Two hydraulic hoses run across the tail of a demining vehicle to a cylinder that swings as it works. Please design the piece that keeps them from sagging and snagging. There is one on each side of the machine, so 24 a year.

The datum is a point on the outer face of the tail, a flat vertical steel plate 25 mm thick. Both hoses are 14 mm outside and run horizontally along the plate. Their centres lie 28 mm out from the face, one 10 mm above the datum and one 10 mm below. They must be free to slide and twist a little, and nothing may chafe them.

Expect mud, brush and rough handling. Assume a snag of 1 kN along the hoses at the outermost point.

The hoses need a smooth loop around them, not a clamp, because they move with the cylinder. A U of 12 mm round S355 rod does this with no edges, and its two square-cut ends are welded straight to the plate.

The legs stand 64 mm apart between centres, which leaves 52 mm inside. The two hoses together take 34 mm, so each has 9 mm to the nearest leg. The crown's centreline is 55 mm out. Its inner side is at 49 mm, 14 mm beyond the hoses.

The corners are bent to 24 mm on the centreline, twice the rod's diameter, which a simple bender makes cold.

A 1 kN snag at the crown puts 1,000 × 55 / 2 = 27.5 N·m into each leg at the plate. With a section modulus of 170 mm³ that is 162 MPa, under half the yield strength.

CAD program (CadQuery, mm):

```python
"""Tail clip. The origin is the datum on the plate's face. Y points out of the plate, X runs vertically and Z along the hoses."""

import cadquery as cq

TAIL_CLIP_D = 12
x, y, r = 32, 55, 24

line = (
    cq.Workplane("XY")
    .moveTo(-x, 0)
    .lineTo(-x, y - r)
    .tangentArcPoint((-x + r, y), relative=False)
    .lineTo(x - r, y)
    .tangentArcPoint((x, y - r), relative=False)
    .lineTo(x, 0)
)

result = cq.Workplane("ZX", origin=(-x, 0, 0)).circle(TAIL_CLIP_D / 2).sweep(line)
```
